A power supply's open mains terminals need a cover, so that a loose low-voltage lead can't touch them. Measure x from the line between the last 24 V terminal and the earth terminal, y forward from the supply's front edge and z from the steel floor it stands on: earth, neutral and live sit at x 4.75, 14.25 and 23.75, with barriers up to z 36 that begin 2 mm behind the front edge, and the supply's case begins 17 mm behind its front edge and is 41 mm high. The mains lead arrives from the right, the 24 V leads leave forward on the left, and a circuit board's edge lies at y 28.5, z 25. The instrument must meet IEC 61010-1; 4,000 a year.

Two sides lie close to low voltage: the left, toward the 24 V terminals, and the front, toward the board. So the hood is a roof with two walls, open on the right for the mains lead and at the back where the supply closes it. It is injection moulded in flame-retardant PC-ABS, 1.6 mm thick, about 59 x 49 x 43 mm with its bosses.

The left wall stands on the line between the 24 V and the earth terminal. The front wall's outer face is at y 27.5, just short of the board. The roof passes 0.4 mm over the supply's case and laps it by about 5 mm. On the left, the supply's barrier ends 5.4 mm under the roof, and a wall that stopped short of the supply's front edge, with a leaning end, would also leave a slot before the barrier, 2.8 mm wide at the barrier's top and 5 mm at the floor. The low-voltage leads are about 1.3 to 3 mm thick, so a loose one could reach the mains terminals either way. The left wall therefore runs back to 0.5 mm from the barrier over the barrier's whole height, and from z 36.5 up on over the barrier to 0.5 mm from the case. At its foot it is notched to pass 0.5 mm clear of the supply's base plate, which is 1.5 mm thick and reaches the front edge. A slide in the mould, drawn out to the left, forms this end upright: with a lean of 3.5 degrees the slot would still be 2.7 mm at the floor, and most of the leads would pass. The closed side is still to be tested.

Two screws from under the floor hold it. Their bosses stand outside the left wall, so no screw point enters the mains space. The front wall's open end leans by 3.5 degrees, where the two halves of the mould shut on each other.

The model, in build123d:

```python
"""Terminal hood. Roofs the supply's mains terminals, and walls them off from the low voltage.

The origin is the instrument's: the brief's zero lies at X -2, Y -62.5, Z 27, and its y runs toward -Y.
"""

import math
from build123d import *

SHUT_OFF = 3.5
PILOT = 2.4
BOSS = 6.4
SHEET = 1.5
TRAY_Z = 25.5
FLOOR_Z = TRAY_Z + SHEET
SUPPLY = (124, 225, 41)
SUPPLY_Y = 50
PLATE_T, BARRIER_Y, BARRIER_TOP, CASE_Y = 1.5, 2, 36, 17  # the supply's base plate, barriers and case, from its front edge and the floor
SUPPLY_GAP = 0.5
HOOD, HOOD_AT, HOOD_T, HOOD_SCREWS = (54, 50), (24.5, -65), 1.6, [(-5.3, -70), (-5.3, -83)]


def tan(degrees):
    return math.tan(math.radians(degrees))


def drafted(face, z0, z1, angle=1, true_at=None):
    """A prism from z0 to z1 that narrows toward z1; it has the face's size at z0, or at true_at."""
    way = math.copysign(1, z1 - z0)
    prism = Solid.extrude(face.moved(Pos(0, 0, z0)), (0, 0, z1 - z0))
    sides = [f for f in prism.faces() if abs(f.normal_at().Z) < 0.1]
    return prism.draft(sides, Plane((0, 0, z0 if true_at is None else true_at), z_dir=(0, 0, way)), angle)


def pad(at, size, radius, z0, z1, angle=1, true_at=None):
    with BuildSketch() as outline:
        with Locations(at):
            RectangleRounded(*size, radius)
    return drafted(outline.face(), z0, z1, angle, true_at)


def peg(at, d, z0, z1, angle=0.6):
    """A boss or a core pin, d across at its free end z0, that widens toward z1."""
    return Solid.make_cone(d / 2, d / 2 + abs(z1 - z0) * tan(angle), abs(z1 - z0), Plane((*at[:2], z0), z_dir=(0, 0, z1 - z0)))


def pilot(at, mouth, end):
    """A cored hole for a thread-forming screw."""
    return peg(at, PILOT + 0.05 - 2 * abs(end - mouth) * tan(0.55), end, mouth, 0.55)


def corners(shape, way=1):
    """The sharp inside corners of a shape, or with way -1 its sharp outside edges."""
    normals = {}
    for face in shape.faces():
        for edge in face.edges():
            normals.setdefault(edge, []).append(face.normal_at(edge @ 0.5))
    return ShapeList(edge for edge, n in normals.items() if way * n[-1].cross(n[0]).dot(edge % 0.5) > 0.7)


def rounded(solid, radius, end=0):
    """A prism with the edges of its lower end rounded, or with end -1 those of its upper end."""
    return solid.fillet(radius, solid.edges().group_by(Axis.Z)[end])


def outline(*points):
    return Face(Wire.make_polygon(points))


def grown(size, by):
    return size[0] + 2 * by, size[1] + 2 * by


HOOD_Z = FLOOR_Z + SUPPLY[2] + 0.4


def hood_form(inset):
    """Roof and two walls, drawn on past the open sides."""
    box = pad(Vector(HOOD_AT) + (5, 5), grown(HOOD, 5 - inset), 4 - inset, FLOOR_Z - inset, HOOD_Z + HOOD_T - inset, 1, FLOOR_Z)
    return rounded(box, 1.5 * HOOD_T - inset, -1)


def hood_hollow():
    """Open toward the mains lead."""
    right = HOOD_AT[0] + HOOD[0] / 2 - 3
    end = outline((right, -130), (100, -130), (100, 0), (right, 0))
    return hood_form(HOOD_T) + drafted(end, FLOOR_Z - HOOD_T, HOOD_Z, SHUT_OFF, HOOD_Z)


def supply_room():
    """Cuts the left wall to clear the supply's base plate, barrier and case; a slide forms it, so the wall's end is upright."""
    front = SUPPLY_Y - SUPPLY[1] / 2 - SUPPLY_GAP
    barrier, case = front + BARRIER_Y, front + CASE_Y
    notch, step = FLOOR_Z + PLATE_T + SUPPLY_GAP, FLOOR_Z + BARRIER_TOP + SUPPLY_GAP
    side = outline((front, TRAY_Z), (0, TRAY_Z), (0, HOOD_Z), (case, HOOD_Z), (case, step), (barrier, step), (barrier, notch), (front, notch))
    return Solid.extrude(Plane.YZ.offset(-50) * side, (60, 0, 0))


with BuildPart() as hood:
    add(hood_form(0) & pad(Vector(HOOD_AT) - (5, 5), grown(HOOD, 5), 3, FLOOR_Z, HOOD_Z + 2 * HOOD_T))
    add([peg(at, BOSS, FLOOR_Z + 10, FLOOR_Z) for at in HOOD_SCREWS])
    fillet(corners(hood.part), HOOD_T / 2)
    add([hood_hollow(), supply_room(), *(pilot(at, FLOOR_Z, FLOOR_Z + 8.5) for at in HOOD_SCREWS)], mode=Mode.SUBTRACT)

result = hood.part
```
